When a robot backs onto its dock, two of these carry the charging current from level metal bars into its tail. 4,000 are needed a year.

Datum: face of the plastic block that carries it; x along the bar, y outward.
- Parked, the bar lies at y = 10.2, to be touched near x = 0 with about 1.5 N. It may stop 1 mm further in.
- Current 4.3 A.
- The block has a hole for a 2.2 mm tapping screw at x = -46.5, and a slot from x = -53.3 to -49.3, 7.3 mm high, through its 2.5 mm wall. The wire is soldered behind it.
- Walls 7.8 mm apart guard it on both sides, up to x = 16.8. From x = 12 a bridge roofs them over, 6.6 mm above the face. Beneath it the block's wall is open, from x = 10 to 17.3.
- Hard knocks must not bend it for good, and no end may catch cloth.

It must be spring and conductor at once, so I take phosphor bronze, 0.5 × 7 mm, laser-cut, formed and nickel plated. A foot with a 2.4 mm hole lies on the block, and a tab runs 9 mm back through the slot, which also keeps the leaf from turning.

From the foot an arm about 44 mm long rises at 13 degrees to a rounded nose. The shape shown is the parked one. The arm is formed 7 degrees further open, so parking bends it by 5.4 mm. At 3EI/L³ = 0.28 N/mm that gives 1.5 N, and about 230 MPa at the root.

Beyond the nose the strip falls at 45 degrees to a flat tail under the bridge. The bridge hides the end and keeps the nose from springing out by more than 3 mm. The tail stands 2.5 mm off the block and lands on it when struck, at the edge of the opening at x = 10, at about 320 MPa, before spring-hard bronze yields.

The part in build123d (millimetres):

```python
"""Contact leaf. From the block's face: a flat tail, the nose, a long arm, the foot and its solder tab."""

import math
from build123d import *

HOOD_ROWS = [  # y, half width at the rim, shoulder height, crown height, shoulder radius
    (0, 135.5, 158, 171, 3.5),
    (20, 135.5, 155.5, 169.5, 4),
    (40, 135.5, 148.5, 165, 6),
    (60, 134.5, 140, 159, 10),
    (85, 130, 133, 153, 14),
    (115, 122, 130, 147, 16),
    (150, 115, 129, 143, 16),
    (195, 111, 129, 140, 15),
    (240, 109, 129, 138, 14),
    (281, 108, 129, 137, 13),
]
TAIL_R = 30
TAIL_Y = HOOD_ROWS[-1][0] + TAIL_R
BLOCK_Y = TAIL_Y - 2
LEAF_T, LEAF_W, LEAF_R, LEAF_RISE, LEAF_FALL = 0.5, 7, 2, 13, 45  # the arm rises to the nose, and the tail falls from it, at these angles
LEAF_SCREW_X, LEAF_TAB_X, LEAF_TAB_L = -46.5, -52, 9  # the solder tab goes through the block, and keeps the leaf from turning
LEAF_STOP, LEAF_TIP_X = 2.5, 15.5  # pushed in further, the tail lands on the block after so much, at 320 MPa; and where the tail ends
DOCK_Y = 320
STRIP_PROUD = 0.8
AFT = (0, 1, 0)


def tan(degrees):
    return math.tan(math.radians(degrees))


def polar(r, degrees):
    return r * math.cos(math.radians(degrees)), r * math.sin(math.radians(degrees))


def outline(corners, plane=Plane.XY):
    """A closed wire through corners (x, y) or (x, y, radius)."""
    marks = []
    for before, corner, after in zip(corners[-1:] + corners[:-1], corners, corners[1:] + corners[:1]):
        p, r = Vector(*corner[:2]), corner[2] if len(corner) > 2 else 0
        a, b = (Vector(*before[:2]) - p).normalized(), (Vector(*after[:2]) - p).normalized()
        half = math.acos(a.dot(b)) / 2
        marks.append([p + a * r / math.tan(half), p + (a + b).normalized() * (r / math.sin(half) - r), p + b * r / math.tan(half)] if r else [p])
    edges = []
    for mark, following in zip(marks, marks[1:] + marks[:1]):
        edges += [Edge.make_three_point_arc(*mark)] if len(mark) == 3 else []
        edges += [Edge.make_line(mark[-1], following[0])] if (mark[-1] - following[0]).length > 1e-6 else []
    return plane * Wire(edges)


def bent(path, t, r, plane=Plane.XY):
    """The section of a sheet of thickness t that follows path on its left side, bent with inside radius r."""
    points = [Vector(*p) for p in path]
    ways = [(b - a).normalized() for a, b in zip(points, points[1:])]
    near, far = [], []
    for p, a, b in zip(points, ways[:1] + ways, ways + ways[-1:]):
        turn = a.cross(b).Z
        q = p + Vector(-a.Y - b.Y, a.X + b.X) * (t / (1 + a.dot(b)))
        near.append((p.X, p.Y, r + t * (turn > 0) if abs(turn) > 1e-6 else 0))
        far.append((q.X, q.Y, r + t * (turn < 0) if abs(turn) > 1e-6 else 0))
    return Face(outline(near + far[::-1], plane))


def pin(at, way, d, length, draft=0.0):
    """A round boss or hole that starts at diameter d and widens along way by draft."""
    plane = Plane(at, z_dir=way)
    return Solid.make_cone(d / 2, d / 2 + length * tan(draft), length, plane) if draft else Solid.make_cylinder(d / 2, length, plane)


r = LEAF_R + LEAF_T
x, y = polar(r / math.cos(math.radians(LEAF_FALL + LEAF_RISE) / 2), 90 - (LEAF_FALL - LEAF_RISE) / 2)
y += DOCK_Y - STRIP_PROUD - BLOCK_Y - r
tail = LEAF_STOP + LEAF_T
path = [(LEAF_TIP_X, tail), (x + (y - tail) / tan(LEAF_FALL), tail), (x, y), (x - (y - LEAF_T) / tan(LEAF_RISE), LEAF_T), (LEAF_TAB_X, LEAF_T), (LEAF_TAB_X, -LEAF_TAB_L)]
with BuildPart() as leaf:
    extrude(bent(path, LEAF_T, LEAF_R), amount=LEAF_W / 2, both=True)
    add(pin((LEAF_SCREW_X, 0, 0), AFT, 2.4, LEAF_T), mode=Mode.SUBTRACT)

result = leaf.part
```
